- Lifts a satellite receiver with a built-in compass off a drone's metal deck, away from leads that carry up to 65 A below it.
- Receiver: round, 38 mm across, 11 mm high, 16 g, with a flat base to be glued down. The base must be at least 15 mm and at most 30 mm above the deck.
- Deck: 1 mm thick, with two holes 24 mm apart for 2.2 x 9.5 mm tapping screws from below. The receiver is centred between them.
- Nothing magnetic near the compass beyond those screws.
- Dry, under a canopy; steady rotor vibration. 60 a year.

A compass next to heavy currents reads wrongly, and distance is the simple cure. The mast puts the receiver 18 mm above the deck. It is sintered PA12, which is not magnetic and needs no tool for 60 pieces.

Two 6 mm legs stand over the deck's holes. Each has a 1.7 mm pilot 9 mm deep, since the screw enters by 8.5 mm, and the screw tips end well below the receiver. A web 1.2 mm thick and 7 mm high joins the legs under the table, so they cannot sway apart.

The table is a disc 34 mm across and 1.5 mm thick. It gives the glue almost the whole base, and stays 2 mm inside the receiver's edge. It is printed table down.

The part in OpenSCAD (millimetres):

```openscad
// Receiver mast. Lifts the satellite receiver and its compass away from the power leads.

$fn = 96;

WALL = 1.2;
SMALL_PILOT = 1.7;
RECEIVER = [38, 11];
MAST_H = 18;
MAST_PITCH = 24;

eps = 0.01;

module legs(d, h) {
    for (s = [1, -1])
        translate([s * MAST_PITCH / 2, 0, 0])
            cylinder(d = d, h = h);
}

difference() {
    union() {
        legs(6, MAST_H - 1);
        translate([-MAST_PITCH / 2, -WALL / 2, MAST_H - 8])
            cube([MAST_PITCH, WALL, 7]);
        translate([0, 0, MAST_H - 1.5])
            cylinder(d = RECEIVER[0] - 4, h = 1.5);
    }
    translate([0, 0, -eps])
        legs(SMALL_PILOT, 9 + eps);
}
```
